- Spreads the load of two screws over a plastic cable clamp, so that the clamp grips its cables evenly and doesn't creep under the screw heads.
- Clamp: 108 mm long, 12.7 mm wide and 32 mm high in all. The plate lies under it.
- Screws: M6 x 45 socket heads, 10 mm across, 92 mm apart, symmetrical about the clamp's middle. They come up through plate and clamp into aluminium, and need at least 9 mm of thread there.
- Pull: about 1 kN a screw.
- Room: the clamp stands against a plate on one side; round guide rods pass 19 mm from that plate.
- Damp, with cement dust. 40 a year.

Under a bare screw head only about 44 mm² of plastic would carry 1 kN, or 23 MPa, and it would creep. The plate widens that to roughly 170 mm² at each screw, about 6 MPa.

The screw's length limits the thickness: 45 - 32 - 9 leaves at most 4 mm. Steel sheet of 3.04 mm stays under that and gives 10 mm of thread. Steel rather than aluminium keeps so thin a strip stiff between the screws.

The outline follows the clamp, 108 x 12.7 mm, so it clears the guide rods and still carries the whole screw head. Two 6.6 mm holes leave 3 mm of steel at each side. It is laser cut in one pass, with 2 mm corners, and zinc plated against the damp.

The part in build123d (millimetres):

```python
"""Cleat plate. Spreads the screws' load over the plastic."""

from build123d import *

T3 = 3.04
T13 = 12.7
CLEAR = {3: 3.4, 4: 4.5, 5: 5.5, 6: 6.6, 8: 9, 10: 11, 14: 15}  # ISO 273 clearance holes
CLEAT_W = 108
CLEAT_SCREW = 46
Z = Vector(0, 0, 1)
DOWN = (Align.CENTER, Align.CENTER, Align.MAX)
SIDES = (-1, 1)


def aim(spot, way):
    """A place at spot whose z points that way."""
    return Location(Plane(spot, z_dir=way))


def holes(d, depth, way, *spots):
    """Holes in a face that looks that way."""
    with Locations(*[aim(s, way) for s in spots]):
        Cylinder(d / 2, depth, align=DOWN, mode=Mode.SUBTRACT)


with BuildPart() as plate:
    with BuildSketch():
        RectangleRounded(T13, CLEAT_W, 2)
    extrude(amount=-T3)
    holes(CLEAR[6], T3, Z, *[(0, s * CLEAT_SCREW, 0) for s in SIDES])

result = plate.part
```
